Inside a UV table, a fan blows into the space under a lamp pan. The air should rise behind the pan, cross the lamps through twelve 16 x 10 mm slots in each long wall of the pan, and leave through the floor at the front. At present it can run straight forward under the pan. Design the piece that shuts that way.

Measure from the centre of the housing's floor, forward and up. The housing is of 1.5 mm steel, 317 mm wide inside, with a 1.5 mm radius where floor meets sides. The pan's underside is at height 56.5 and is flat as far as 110 mm forward, where its bend starts. The pan is 310.8 mm wide and 30 mm high. The outlet slots begin at 114 mm. Wiring lies behind 90 mm.

The pan is lowered in afterwards and mustn't rest on this piece. The fan's draught is the only load. Air and metal may reach 60 °C. We build 300 tables a year.

An angle is enough: one wall across the housing and a foot to fix it by. I fold it from 1.5 mm DC01, like the housing, so the foot can be welded to the floor and both coated together.

The wall is 56.1 mm high and stops 0.4 mm under the pan's final height, so the fitted pan doesn't rest on it. Its front face stands at 110 mm, the last place where the pan is still flat above it.

The piece is 314 mm wide, exactly the flat part of the floor. Any wider, and the foot would ride up on the housing's bends. This leaves 1.5 mm open at each end. With the gap on top, the leak under the pan is 2 x 1.5 x 56 + 0.4 x 314 = about 290 mm². Air can also slip up and forward beside the pan, where 3.1 mm is open on each side: 2 x 3.1 x 30 = about 190 mm² more, which this piece doesn't shut. Together that is about 480 mm², against 1920 mm² through the pan's slots.

The 16 mm foot points to the rear and ends at 94 mm, ahead of the wiring. Pointing forward, it would cover most of the outlet slots.

The model, in CadQuery:

```python
"""Air baffle. Shuts the way under the lamp pan, so that the fan's air rises behind it and crosses the tubes.

The origin lies on the housing's floor, 102 mm forward of its centre; +y is forward and +z up.
"""

import cadquery as cq

SHEET = 1.5
FIT = 0.4
TABLE_W = 320
TABLE_Z = 42
PAN_Z = TABLE_Z + 58
BAFFLE_FOOT = 16

width = TABLE_W - 4 * SHEET
height = PAN_Z - TABLE_Z - SHEET - FIT
back = BAFFLE_FOOT / 2

result = (
    cq.Workplane("YZ")
    .moveTo(-back, 0)
    .lineTo(back - 2 * SHEET, 0)
    .tangentArcPoint((back, 2 * SHEET), relative=False)
    .lineTo(back, height)
    .lineTo(back - SHEET, height)
    .lineTo(back - SHEET, 2 * SHEET)
    .tangentArcPoint((back - 2 * SHEET, SHEET), relative=False)
    .lineTo(-back, SHEET)
    .close()
    .extrude(width / 2, both=True)
)
```
